In a shelf-lifting robot, this part joins the lifting nut to the round table that bears the shelf. Heights are from the table's underside.
- Table: 720 mm across, bore 166, eight M5 screws on 252. The shelf rests between radii 263 and 350. Cameras look up through the bore.
- Below: a toothed sleeve with a seat at -94, bored 232 above it up to -42; its teeth reach 264 across. Eight M6 screws on 217, midway between the table's, pass through to nut threads that start at -104.
- A fixed guard lies at -38 from radius 136 outward.
- The lifting screw stands inside the sleeve. The stop ring on its top is 198 across and reaches -34 when the table is down; the hub rises past it.
- A zero sensor looks up from -34 at radius 222, in line with a table screw. It needs metal 2 mm above it.
- Load: 1,000 kg, centre 100 mm off axis and 740 mm up, braked at 1 m/s².
- 1,000 a year; light, as it is lifted each time.

A wide, light spider with a deep foot is a natural sand casting, here A356 in the T6 temper. The foot's 231.8 mm pilot enters the sleeve's 232 mm bore. M6 screws pass down through it, with heads sunk 26 mm so that the table lies flat.

Sixteen ribs run out to a rim of 640 mm, under the shelf's bearing ring. They are 32 mm deep at the root, which leaves 6 mm over the guard, and 14 at the rim, where bending fades.

An even load puts 613 N on each rib, 168 mm from its root: 613 × 168 / 1,570 mm³ = 66 MPa. Offset and braking raise one rib to about 1,315 N and 141 MPa. That margin is thin against a yield point of about 165 MPa. Repeated lift after lift, it is also a swing of 70 MPa each way about a mean of 70, and sand-cast A356-T6 endures only some 60 MPa of reversed stress in the long run. So the hub needs a load test that repeats this worst load for as many lifts as the robot is to make.

A lug on one rib, milled at -32, serves the sensor. The top has eight M5 threads, 15 mm deep. The top is machined first, with the casting held by its foot and the rim propped from below. Eight holes drilled in the rim then screw it face down to a fixture, where the foot and the lug are machined.

The part in build123d (millimetres):

```python
"""Turntable hub."""

import functools
import math
from build123d import *

MAX = (Align.CENTER, Align.CENTER, Align.MAX)
CLEAR = {3: 3.4, 4: 4.5, 5: 5.5, 6: 6.6, 8: 9, 10: 11}  # clearance holes, ISO 273
PITCH = {3: 0.5, 4: 0.7, 5: 0.8, 6: 1, 8: 1.25, 10: 1.5}  # coarse threads, ISO 261


def polar(radius, degrees):
    return radius * math.cos(math.radians(degrees)), radius * math.sin(math.radians(degrees))


def ring_of(diameter, count, start=0):
    return [polar(diameter / 2, start + 360 * k / count) for k in range(count)]


def level(z):
    return Plane.XY.offset(z)


def turned(*profile):
    """A solid of revolution about Z from (diameter, z) points."""
    with BuildPart() as solid:
        with BuildSketch(Plane.XZ):
            Polygon(*[(d / 2, z) for d, z in profile], align=None)
        revolve(axis=Axis.Z)
    return solid.part


def holes(points, d, low, high):
    """Cylinders along Z, to be subtracted."""
    return [Solid.make_cylinder(d / 2, high - low, Plane((x, y, low))) for x, y in points]


def blind(points, d, z, depth, way=-1):
    """Tapped holes from the face at z, drilled three pitches deeper than their thread."""
    return [Solid.make_cylinder(d / 2, depth, face).fuse(Solid.make_cylinder(round(d - PITCH[d] + 0.01, 1) / 2, depth + 3 * PITCH[d], face))
            for face in (Plane((x, y, z), z_dir=(0, 0, way)) for x, y in points)]


DECK_Z = 53
STOCK = 2
TABLE_D = 720
TABLE_BORE = 166
TABLE_Z = 264
TABLE_SCREWS = ring_of(252, 8, 22.5)
STROKE = 60
LIFT_STOPS = (-1, STROKE + 2)  # the nut's travel to its lower and upper end stops, from its place when the table is down
LIFT_PLATE = 12
RING_RECESS = 2
PLATE_Z = DECK_Z + LIFT_PLATE
RING_Z = PLATE_Z - RING_RECESS
RING_HIGH = 25
GEAR_Z = RING_Z + RING_HIGH
GEAR_WIDE = 25
NUT_D = 232
NUT_Z = GEAR_Z + GEAR_WIDE - LIFT_STOPS[0]
NUT_HIGH = 46
NUT_SCREWS = ring_of(217, 8)
SLEEVE_WEB = 10
SLEEVE_NECK = 202
HUB_Z, HUB_NECK_Z, HUB_D, HUB_COUNTERBORE = NUT_Z + NUT_HIGH + SLEEVE_WEB, 232, 272, (11, 26)
HUB_PILOT, HUB_PILOT_Z, TABLE_TAP = NUT_D - 0.2, HUB_NECK_Z - 3, 15
HUB_RIBS, HUB_RIB, HUB_RIM, HUB_RIM_Z = 16, 10, (594, 640), 250
HUB_CLAMPS, FLAG_ANGLE = ring_of(sum(HUB_RIM) / 2, 8), 202.5  # holes that screw it to its fixture, and the rib that carries the lug for its zero
FLAG_R = 222
FLAG_Z = 232


@functools.cache
def hub_casting():
    top, neck, foot, rim = STOCK, HUB_NECK_Z - TABLE_Z, HUB_Z - TABLE_Z - STOCK, HUB_RIM_Z - TABLE_Z
    disc = turned((TABLE_BORE - 5, top), (HUB_RIM[1], top), (HUB_RIM[1] - 1, rim), (HUB_D, neck), (NUT_D + 7, neck), (NUT_D + 4, foot), (SLEEVE_NECK + 3, foot),
                  (SLEEVE_NECK, -21), (TABLE_BORE + 12, -18), (TABLE_BORE + 10, -11), (TABLE_BORE - 4, -11))
    with BuildPart() as window:
        with BuildSketch(level(top)) as sector:
            Circle(HUB_RIM[0] / 2)
            Circle(HUB_D / 2 + 2, mode=Mode.SUBTRACT)
            apex = HUB_RIB / 2 / math.sin(math.pi / HUB_RIBS)
            with Locations((0, apex)):
                Polygon((0, 0), polar(TABLE_D, 90 - 180 / HUB_RIBS), polar(TABLE_D, 90 + 180 / HUB_RIBS), align=None, mode=Mode.INTERSECT)
            fillet(sector.vertices(), 8)
        extrude(amount=neck - top - 1, taper=-1.5)
    with BuildPart() as casting:
        add(disc)
        fillet([e for e in casting.edges().filter_by(GeomType.CIRCLE) if round(2 * e.radius) in (NUT_D + 7, SLEEVE_NECK, TABLE_BORE + 10)], 2.5)
        add([Rot(0, 0, 360 * (k + 0.5) / HUB_RIBS) * window.part for k in range(HUB_RIBS)], mode=Mode.SUBTRACT)
        with Locations((*polar(FLAG_R, FLAG_ANGLE), top)):
            Cone(7, 8, TABLE_Z + top - FLAG_Z + STOCK, align=MAX)
    return casting.part


foot, neck, pilot = HUB_Z - TABLE_Z, HUB_PILOT_Z - TABLE_Z, HUB_PILOT
skirt_cut = turned((0, foot - 10), (0, foot), (pilot - 2, foot), (pilot, foot + 1), (pilot, neck), (HUB_D, neck), (HUB_D, foot - 10))
with BuildPart() as hub:
    add(hub_casting())
    split(bisect_by=Plane.XY, keep=Keep.BOTTOM)
    add([skirt_cut, *holes([(0, 0)], TABLE_BORE, neck, 0), *holes(HUB_CLAMPS, CLEAR[6], neck, 0), *holes([polar(FLAG_R, FLAG_ANGLE)], 20, neck, FLAG_Z - TABLE_Z)], mode=Mode.SUBTRACT)
    add(holes(NUT_SCREWS, CLEAR[6], foot, -HUB_COUNTERBORE[1]) + holes(NUT_SCREWS, HUB_COUNTERBORE[0], -HUB_COUNTERBORE[1], 0) + blind(TABLE_SCREWS, 5, 0, TABLE_TAP), mode=Mode.SUBTRACT)

result = hub.part
```
